- Joins a sheet folder's clamping beam to its replaceable folding blade, and carries a guide track for a cutter.
- Positions are behind and above the bend line.
- Beam: the front edge of a 10 mm floor plate, 100 mm behind, 38 to 48 mm above.
- Blade: its flat seat is 7.65 mm above and its rear edge 74.5 mm behind. Fourteen M8 screws come from below, 64 mm behind, 200 mm apart. In front of 38.5 mm the blade stands higher than its seat.
- Track: its underside slopes up to the rear at 29 degrees, and is 10.6 mm above at 43 mm behind. It ends 95.8 mm behind. Seven M5 screws, 400 mm apart, hold it from below, square to the slope; they enter it 81.8 mm behind.
- Load: 13 kN upward at the blade's tip over 2,500 mm, and the leaf's rearward thrust on the blade.
- With the clamp locked, the blade must sit straight over its 2,790 mm. Unclamped, the beam is bowed in the middle, 2 mm downward and 1.2 mm to the rear, and the blade with it.
- 300 a year; damp air.

Three neighbours meet here, two level and one sloping. A 70 x 20 mm flat in S235, laid at 29 degrees, gives the track its seat without machining the top. The front and rear are milled upright, 43 and 100 mm behind the bend line. The rear face overlaps the floor by 4 mm and leaves a corner above and below for full-length welds.

The blade sits in a rebate whose shoulder keeps it straight and takes the leaf's thrust. Welding pulls a bar 2,780 mm long out of line, so rebate and threads are cut only after the beam is welded and stress-relieved. The rebate must follow the beam's bow, which the locked clamp pulls straight. Milled straight on the free beam, it would leave the middle of the blade 2 mm too high once clamped.

At the blade screws 14.6 mm of steel remains, ample for M8 threads. The lift of 5.2 N per millimetre bends it there with 5.2 x 64 / (14.6² / 6) = 9 MPa.

The 5.5 mm holes for the track come out behind the rebate, so its screws can be reached with the blade in place.

CAD program (build123d, mm):

```python
"""Nose bar. Welded to the front of the floor. Its rebate is milled on the welded beam; the shoulder keeps the blade straight and takes the leaf's thrust. Drawn straight, as it is with the clamp locked."""

from build123d import *

TABLE_H = -1.5  # the top of the bed, on which the sheet lies, from the bend line
CLEARANCE = {4: 4.5, 5: 5.5, 6: 6.6, 8: 9, 10: 11, 16: 17, 18: 19}
BOLT_THREAD = 8
BEAM_FRONT = 100
NOSE_LENGTH = 2790
NOSE_SCREW_XS, BLADE_SCREW_Y = range(-1300, 1301, 200), 64
NOSE_Y = -0.5
NOSE_H = TABLE_H + 0.15
BLADE_W = 75
BLADE_SEAT_T = 9
TRACK_LIP = (42, 21.5)
TRACK_SLOPE = 29
TRACK_DEPTH = 10
TRACK_SCREW_XS = range(-1200, 1201, 400)
TRACK_SCREW_AT = 40
TRACK_THREAD = 5
NOSE_BAR, NOSE_BAR_START, NOSE_BAR_FRONT, NOSE_BAR_LENGTH = (70, 20), -8, 43, 2780  # a flat bar at the track's slope
REBATE_Y, REBATE_H = NOSE_Y + BLADE_W, NOSE_H + BLADE_SEAT_T
ON_SLOPE = Pos(0, *TRACK_LIP) * Rot(TRACK_SLOPE, 0, 0)
TRACK_FIXINGS = [ON_SLOPE * Pos(x, TRACK_SCREW_AT, -TRACK_DEPTH) for x in TRACK_SCREW_XS]  # on top of the nose bar

with BuildPart() as bar:
    with Locations(ON_SLOPE * Pos(0, NOSE_BAR_START, -TRACK_DEPTH)):
        Box(NOSE_BAR_LENGTH, *NOSE_BAR, align=(Align.CENTER, Align.MIN, Align.MAX))
    split(bisect_by=Plane.XZ.offset(-BEAM_FRONT), keep=Keep.TOP)
    split(bisect_by=Plane.XZ.offset(-NOSE_BAR_FRONT), keep=Keep.BOTTOM)
    with Locations((0, REBATE_Y, REBATE_H)):
        Box(NOSE_LENGTH, BLADE_W, NOSE_BAR[1], align=(Align.CENTER, Align.MAX, Align.MAX), mode=Mode.SUBTRACT)
    with Locations([(x, BLADE_SCREW_Y, REBATE_H) for x in NOSE_SCREW_XS]):
        Hole(BOLT_THREAD / 2)
    with Locations(TRACK_FIXINGS):
        Hole(CLEARANCE[TRACK_THREAD] / 2)

result = bar.part
```
